Our freeze dryer dries its samples under vacuum, in full view of the staff. Design the chamber that goes over the tray rack; one person lifts it off by hand for each batch.

Heights are from the top of the steel mouth it stands on, radii from its axis. The mouth's flat land reaches out to 122 mm. Round it, on a ledge 4 mm lower and 136 mm in radius, lies a silicone O-ring of 5 mm cord, centred at 124.5 mm. Under vacuum you should come to rest on the land, so that the ring is squeezed by 20%.

Inside stand a ring of 116 mm radius up to 13.5 mm, and the rack, 109 mm in radius and 392 mm high; its foot, up to 15 mm, is 112 mm in radius. The rack may be 1.5 mm off centre.

The atmosphere presses with 0.101 MPa from all sides. Cleaning is with water and mild detergent. At 300 a year, the budget allows one costly tool, and you may have it.

A round shell bears the atmosphere with far less wall than flat panes. This one is injection moulded in clear acrylic as one piece, because a glued crown would put its joint under this load. It is annealed, and its rim is then faced flat.

Above the rim, the wall is 7 mm. The crown, of 460 mm radius, buckles in theory at 1.2 x 3,000 x (7/456)² = 0.85 MPa. Real shapes may buckle at 0.3 of that, which is still 2.5 atmospheres; 4 mm would leave 0.8, and give way.

The sides lean in by 1° to leave the mould. The inside radius falls from 118 mm at the rim to 111 mm at the rack's top, just clearing the rack.

The rim widens to 129 mm, so that it covers the whole O-ring. Its inner part lands on the steel. No latch is needed: the cover's 28 N makes first contact, and the vacuum then presses with π x 124.5² x 0.101 = 4.9 kN.

CAD program (OpenSCAD, mm):

```openscad
// Cover.

$fn = 240;

// one tapered, seamless moulding
COVER_R = 125;
COVER_H = 423;
COVER_DRAFT = 1;
COVER_SHOULDER = 18;
COVER_DOME = 460;
RIM_R = 129;
RIM_H = 4;
COVER_WALL = 7;  // heavy for a moulding, so that the crown bears two and a half atmospheres before it buckles

RIM_LEAN = 0.5;    // the rim's draft over its height
RIM_FILLET = 1.5;
FOOT = 50;         // the profiles run on below the base, which then cuts them off square

// A symmetric trapezoid from -FOOT to h, with half-width r at the base and r - h * lean at the top.
module tapered(r, h, lean) {
    polygon([
        [-r - FOOT * lean, -FOOT],
        [r + FOOT * lean, -FOOT],
        [r - h * lean, h],
        [-r + h * lean, h]
    ]);
}

// The profile within the cover's outer face, or within the face that lies inset behind it.
module cover_form(inset = 0) {
    shoulder = COVER_SHOULDER - inset;
    offset(r = shoulder) offset(delta = -shoulder)
        intersection() {
            tapered(COVER_R - inset, COVER_H, tan(COVER_DRAFT));
            translate([0, COVER_H - COVER_DOME])
                circle(r = COVER_DOME - inset, $fn = 720);
        }
}

module rim() {
    offset(r = RIM_FILLET) offset(delta = -RIM_FILLET)
        tapered(RIM_R, RIM_H, RIM_LEAN / RIM_H);
}

module cover() {
    rotate_extrude()
        intersection() {
            difference() {
                // fillet between the rim and the wall
                offset(r = -RIM_FILLET) offset(delta = RIM_FILLET)
                    union() {
                        cover_form();
                        rim();
                    }
                cover_form(COVER_WALL);
            }
            square([RIM_R + 1, COVER_H + 1]);
        }
}

cover();
```
